The outer shell of a robotic mower floats on four flexible posts, so that a bump shifts it and sensors notice. Heights count from the chassis cover.

- At the top the post carries a steel ball stud. The stud's flat foot is 10 mm across and 2 thick; the ball's centre is 8 above the foot's top and must stand at 26.
- At the bottom a screwed cap holds the post: its pocket is 26.4 mm across and 3 high, its opening 19 across, its top at 5.4.
- The ball moves 8 mm to any side and returns. Aim for 1.5 to 2 N/mm per post.
- Each post carries 5 N of shell. Pulling the shell off takes 150 N at the ball.
- Years of sun, rain and frost.
- 80,000 a year.

EPDM rubber stands weather and ozone, and lets the post itself be spring and joint. It is pressed and vulcanised onto the primed stud, which leaves no fastener to work loose.

The rubber is 18 mm high, which puts the ball's centre at 26. The stud's foot is sunk flush into its top and bonded underneath and round its rim, 141 mm² in all; the 150 N pull gives 1.1 MPa there.

At the bottom a flange 26 mm across and 3.4 thick fills the cap's pocket. The cap squeezes it by 0.4 mm, so it can't rock. Above it the stem tapers from 14.8 to 12.4 mm, thicker below, where bending is greatest. Above its root it has 2 mm of room in the cap's opening before it touches. With rubber of middling hardness I expect about 1.7 N/mm; this is to be tested, and the hardness adjusts it.

With the ball 8 mm aside, bending gives about 1 MPa where the stem meets the flange (13.6 N × 22.6 mm / 318 mm³). A sharp corner would multiply it, and the rubber would crack there after many bumps. So the corner has a radius of 1.5 mm, which keeps the peak under twice that; it ends 0.7 mm short of the cap's lip.

The part in CadQuery (millimetres):

```python
"""Post. Its origin lies on top of the stud's foot, 18 above the chassis cover."""

import cadquery as cq

POST_H = 26
POST_FOOT = 13
POST_ROOT_R = 1.5  # where the stem meets the flange, and bends most
STUD_NECK = (6, 8)
STUD_FOOT = (10, 2)

POST_TOP = POST_H - STUD_NECK[1]

(foot, thick), low = STUD_FOOT, -POST_TOP
post = (
    cq.Workplane("XZ")
    .polyline([
        (0, low),
        (POST_FOOT, low),
        (POST_FOOT, low + 3.4),
        (7.4, low + 3.4),
        (6.2, 0),
        (foot / 2, 0),
        (foot / 2, -thick),
        (0, -thick),
    ])
    .close()
    .revolve(360, (0, 0, 0), (0, 1, 0))
    .edges("%CIRCLE")
    .filter(lambda e: abs(e.radius() - 7.4) < 0.01)
    .fillet(POST_ROOT_R)
)

result = post
```
